The motor and gears of a bedroom curtain robot should not touch its housing directly, or the shell will hum. The gear case has two ears, each threaded over a pair of housing posts that meet inside it; one of these parts goes into each end of each ear.

- Ear: bore 9 mm at the mouth, narrowing by 1 degree a side toward the middle, 8.9 mm deep from each end; outside at least 11.6 mm.
- Posts: one from each half of the housing, 5.8 mm at its tip with a 0.3 mm chamfer, growing to about 6.05 mm at most, on the bore's axis. Each enters from its own end of the ear at assembly; they meet 4 mm in from the ear's front end.
- The housing stands 1.3 mm from each end face of the ear and should press lightly: at the front with two crossed ribs, 10.4 mm long and 1.2 mm wide, at the back with a round boss of 8.6 mm.
- Load: up to 30 N across the axis.
- 0 to 45 °C, for years; 400,000 a year.

Two directions need cushioning: across the post and along it. A flanged sleeve does both. Silicone keeps its spring over the years at these temperatures, and the piece is compression moulded, parted at the flange's face.

The sleeve is 9.1 mm outside, slightly over the bore's mouth, so it stays put while the drive is handled; the narrowing bore squeezes it further in. With the 5.8 mm hole that leaves a wall of 1.65 mm. It is 6 mm long, so 30 N over 5.8 x 6 mm is 0.9 MPa. How far it gives under that is to be tested.

The flange is 10.6 mm across and 1.5 mm thick, 0.2 mm more than the gap, which takes up end play. At the front the ribs pinch it against the ear. At the back the boss is narrower than the ear's 9 mm mouth, so it presses the flange's inner part toward the bore, and the silicone bends and shears instead; how far it gives there is to be tested too. A 0.4 mm chamfer leads the sleeve into the ear, and a 0.5 mm one at the flange leads the post in. The rear post also runs 2 mm into the front piece, from its plain inner end; there the post's own chamfer, 5.2 mm at the tip, leads it in.

CAD program (CadQuery, mm):

```python
"""Drive mount."""

import cadquery as cq

FUNNEL = 0.5
POST_D = 5.8
MOUNT_D = 9
MOUNT_L = 6
MOUNT_FLANGE_D = 10.6
MOUNT_FLANGE = 1.5

mount = (
    cq.Workplane("XY")
    .circle(MOUNT_FLANGE_D / 2)
    .extrude(MOUNT_FLANGE)
    .faces("<Z")
    .workplane()
    .circle(MOUNT_D / 2 + 0.05)
    .extrude(MOUNT_L)
    .faces("<Z")
    .edges()
    .chamfer(0.4)
    .faces(">Z")
    .workplane()
    .hole(POST_D)
    .faces(">Z")
    .edges(cq.selectors.RadiusNthSelector(0))
    .chamfer(FUNNEL)
)

result = mount
```
